Background: a robot's tool spindle slides up through a nut. If it overruns, a rubber ring must meet the nut's underside, and this part backs that ring.

Heights from the spindle's lower end:
- Spindle: hardened, 20 mm h7, with ball tracks. It may not be drilled or ground.
- The tool's clamp fills the spindle up to 28 mm, and its seat ends at 30 mm.
- At the top of the stroke the nut's underside is at 59 mm. The ring must touch it 3 mm later.
- Ring: 36 mm outside, 20.2 mm inside, 14 mm thick, bonded on.
- Worst overrun: 15 J, about 5 kN along the spindle.
- It must come off with a hexagon key, so that the spindle can be drawn out.
- 120 a year.

With no hole allowed in the spindle, the part has to grip by friction. I turn a collar from free-cutting steel, slit it 1.5 mm wide on one side and close it with an M4 screw. Nickel plating keeps it clean.

The heights settle its size. The ring's top must be at 56 mm, so the collar's top is at 42 mm. Starting at the end of the tool seat, 30 mm, it is 12 mm high. Its 36 mm outside backs the whole ring.

The screw sits 13.5 mm from the axis, between bore and outside, with its head sunk into the side, where one corner still stands about 1 mm proud. Tightened fully, it grips with about 4 kN, by estimate. That is less than the worst 5 kN, so in the hardest overrun the collar may slip 2 mm, until it lands on the tool's clamp. This is to be tested. Both ends of the bore are chamfered 0.5 mm.

The part in CadQuery (millimetres):

```python
"""Stop collar; z = 0 is its underside, 30 mm above the spindle's lower end."""

import cadquery as cq

CLEAR = {2.5: 2.9, 3: 3.4, 4: 4.5, 5: 5.5, 6: 6.6, 8: 9}
HEAD = {2.5: 4.5, 3: 5.5, 4: 7, 5: 8.5, 6: 10, 8: 13}  # ISO 4762
LEAD_IN = 0.5

COLLAR_D = 36
QUILL_D = 20
COLLAR_H, SLIT = 12, 1.5


def pinch_holes(body, outside, screw, x, z, jaw):
    """The screw across a collar's slit: head, clearance, thread."""
    for d, y, depth in [
        (HEAD[screw] + 0.5, outside / 2, outside / 2 - jaw),
        (CLEAR[screw], jaw, jaw),
        (screw, 0, outside / 2),
    ]:
        body = body.cut(cq.Workplane("XZ", origin=(x, y, z)).circle(d / 2).extrude(depth))
    return body


collar = (
    cq.Workplane("XY")
    .circle(COLLAR_D / 2)
    .circle(QUILL_D / 2)
    .extrude(COLLAR_H)
    .edges(cq.selectors.RadiusNthSelector(0))
    .chamfer(LEAD_IN)
)
collar = collar.cut(
    cq.Workplane("XY").box(COLLAR_D, SLIT, COLLAR_H, centered=(False, True, False))
)
collar = pinch_holes(collar, COLLAR_D, 4, 13.5, COLLAR_H / 2, 5)

result = collar
```
